This wall closes the left side of a cart's electrical cabinet. Floor, back and roof are one folded sheet, 396 mm high and 296 mm deep, with 6 mm outside radii at the back corners. Measure from the back face and from mid-height. A radio receiver, 120 × 60 mm, with a gasket on its flange, sits outside, centred 236 mm forward and 165 mm up, with M5 threads 80 mm apart and a 14 mm cable neck between them. A fuse holder sits inside, centred 170 mm forward and 83 mm up, with M5 threads 50 mm apart along the depth. A runner welded outside carries half the cabinet, up to 500 N. Workshop dust must stay out. One per cart, 30 a year.

The wall is a flat 3 mm sheet of S235, laser-cut to the outline of the folded sheet, 296 × 396 mm, and welded round its edge. Its two back corners have the same 6 mm radius, so the seam has no gap to fill and dust stays out.

At 3 mm it takes the runner's weld without burning through, and 500 N spread along the runner is little for it. The radio's neck passes a 20 mm hole, with 3 mm of room all round; the receiver covers the hole once it is screwed on, and its gasket keeps the dust out. A 5.5 mm hole on either side takes a screw from inside, and two more holes serve the fuse holder's screws from outside. Clearance holes need no tapping in thin sheet, because the threads are in the bought units.

The model, in FreeCAD:

```python
"""Radio side."""

import FreeCAD as App
import Part
from FreeCAD import Vector

BRACKET_T = 5
SHEET = 3
SIDES = (-1, 1)
CLEAR = {3: 3.2, 4: 4.5, 5: 5.5, 6: 6.6, 8: 9, 10: 11, 12: 13.5, 16: 17.5, 24: 25}
DOOR_Z = 317
DOOR_Y = -2740
CABINET, CABINET_R = (896, 396, 296), 3
DOOR_T = 5
GASKET_GAP = 4
CABINET_FRONT = DOOR_Y + DOOR_T + GASKET_GAP + BRACKET_T
CABINET_BACK = CABINET_FRONT + CABINET[2]
RADIO_Y = -2666
RADIO_Z = 482
RADIO_PITCH = 80
STEER_FUSE_AT = (-2600, 400)
STEER_FUSE_PITCH = 50


def grid(pitch_x, pitch_y, centre=(0, 0)):
    """The corners of a hole pattern; a pitch of 0 leaves a pair."""
    return sorted({(centre[0] + i * pitch_x / 2, centre[1] + j * pitch_y / 2) for i in SIDES for j in SIDES})


def drill(x, y, radius):
    """A cutter through the sheet at (x, y)."""
    return Part.makeCylinder(radius, SHEET + 2, Vector(x, y, -1))


def make_cabinet_side():
    """X runs from the back toward the door."""
    y, r = CABINET[1] / 2, CABINET_R + SHEET
    side = Part.makeBox(CABINET[2], 2 * y, SHEET, Vector(0, -y, 0))
    back_corners = [e for e in side.Edges if e.BoundBox.XMax < 0.01 and e.BoundBox.ZLength > SHEET / 2]
    side = side.makeFillet(r, back_corners)
    fuse_at = (CABINET_BACK - STEER_FUSE_AT[0], STEER_FUSE_AT[1] - DOOR_Z)
    return side.cut([drill(*at, CLEAR[5] / 2) for at in grid(STEER_FUSE_PITCH, 0, fuse_at)])


radio_at = (CABINET_BACK - RADIO_Y, RADIO_Z - DOOR_Z)
holes = [drill(*radio_at, 20 / 2)]
holes += [drill(*at, CLEAR[5] / 2) for at in grid(RADIO_PITCH, 0, radio_at)]
side = make_cabinet_side().cut(holes)

result = side
Part.show(result)
```
